Each side cabinet of an air shower needs a floor that joins its 1.2 mm skin to the machine's base and carries a 14 kg blower; with two cabinets, that makes 400 a year. Taking the chamber face and mid-depth as datum, the skin's inner faces lie at 1.2 and 398.8 mm and at ±498.8 mm, with 3 mm corner radii, and a seam 2.4 mm thick stands in from the outer wall to 380 mm at mid-depth. The base has pilot holes for 4.2 mm tapping screws at 70 and 350 mm, ±200 and ±420 mm, and Ø12 anchor holes at 199 mm, ±420 mm; the cabinet may end up 2 mm off its place, the blower's stand covers 134 to 354 mm and ±83 mm, and the base, about 57 kg, hangs from both floors during a crane lift.

The floor is a tray of 2 mm DC01, laser cut and folded, that fills the skin at 397.6 × 997.6 mm. Flanges 25 mm high turn up on all four sides and give the skin a lap to be welded to. They end 3 mm short of each corner, where the skin's inside radius would foul them.

A slot at mid-depth clears the skin's seam by 1 mm all round, and it widens at the outer wall for the seam's bends.

Eight Ø10 holes let the 4.2 mm screws sit up to 2.9 mm off centre, which covers the 2 mm error; wide washers bridge them. The two anchor holes are Ø16, so a Ø12 hole in the base stays fully open when the cabinet is 2 mm out.

In a lift each of the 16 screws carries about 57 × 9.81 / 16 = 35 N. The middle is left plain for the blower's stand. The floor is powder coated with the cabinet after welding.

CAD program (OpenSCAD, mm):

```openscad
// Cabinet floor.

$fn = 96;

WIDTH = 1590;
CABINET_W = 400;
PASSAGE = WIDTH - 2 * CABINET_W;
DEPTH = 1000;
T = 1.2;
T2 = 2;
FLANGE = 25;
STIFFENER_PITCH = 198;
STIFFENERS = 7;
ANCHOR_D = 12;  // M10 floor anchors
ANCHOR_X = floor(STIFFENERS / 2) * STIFFENER_PITCH;
ANCHOR_Y = 420;
FIT_PLAY = 2;  // by which the cabinet may end up off its place
FLOOR_HOLE = 10;
SKIN_U = CABINET_W - T;  // inner faces of the shell
SKIN_Y = DEPTH / 2 - T;
SEAM_FLANGE = 20;
SHELL_R = 3;  // the long bends of shells, base and roof have a softer inside radius
SEAM_PLAY = 1;  // between the slot and the seam
SEAM_RELIEF = 6.5;  // how far the slot's wider part, round the seam's bends, reaches in from the cabinet's outer face
FLOOR_SCREWS = [for (u = [70, 350], y = [-420, -200, 200, 420]) [u, y]];
eps = 0.01;

// Area between two walls, with rounded corners at the bottom.
module trough(across, bottom, top, r) {
    hull() {
        for (s = [-1, 1])
            translate([s * (across - r), bottom + r])
                circle(r);
        translate([-across, bottom + r])
            square([2 * across, top - bottom - r]);
    }
}

// Section of folded sheet: a floor with a wall at either end, bent with an inside radius of one thickness.
module strip(across, height, t) {
    difference() {
        trough(across, 0, height, 2 * t);
        trough(across - t, t, height + 1, t);
    }
}

// Two opposite flanges and the sheet between them, along y.
module fold(across, along, height, t, gap) {
    bend = 2 * t;
    rotate([90, 0, 0]) {
        linear_extrude(2 * (along - bend), center = true)
            strip(across, height, t);
        // the flanges run on into the corners
        linear_extrude(2 * (along - t - gap), center = true)
            for (s = [-1, 1])
                translate([s * (across - t / 2), (height + bend) / 2])
                    square([t, height - bend], center = true);
    }
}

// A tray on z = 0 with four flanges folded up and relieved corners.
module pan(length, width, height, t, gap) {
    fold(length / 2, width / 2, height, t, gap);
    rotate([0, 0, 90])
        fold(width / 2, length / 2, height, t, gap);
}

// Round holes through the sheet on z = 0.
module holes(places, d, t) {
    for (p = places)
        translate([p[0], p[1], -eps])
            cylinder(d = d, h = t + 2 * eps);
}

// A pan across the cabinet, out to the outer wall and slotted round its seam.
module shelf(inner_u, half_y, flange, t) {
    difference() {
        translate([(inner_u + SKIN_U) / 2, 0, 0])
            pan(SKIN_U - inner_u, 2 * half_y, flange, t, SHELL_R - t);
        translate([CABINET_W, 0, 0]) {
            cube([2 * (SEAM_FLANGE + SEAM_PLAY), 2 * (T + SEAM_PLAY), 3 * flange], center = true);
            cube([2 * SEAM_RELIEF, 2 * (T + SHELL_R), 3 * flange], center = true);
        }
    }
}

difference() {
    shelf(T, SKIN_Y, FLANGE, T2);
    holes(FLOOR_SCREWS, FLOOR_HOLE, T2);
    holes([for (s = [-1, 1]) [ANCHOR_X - PASSAGE / 2, s * ANCHOR_Y]], ANCHOR_D + 2 * FIT_PLAY, T2);
}
```
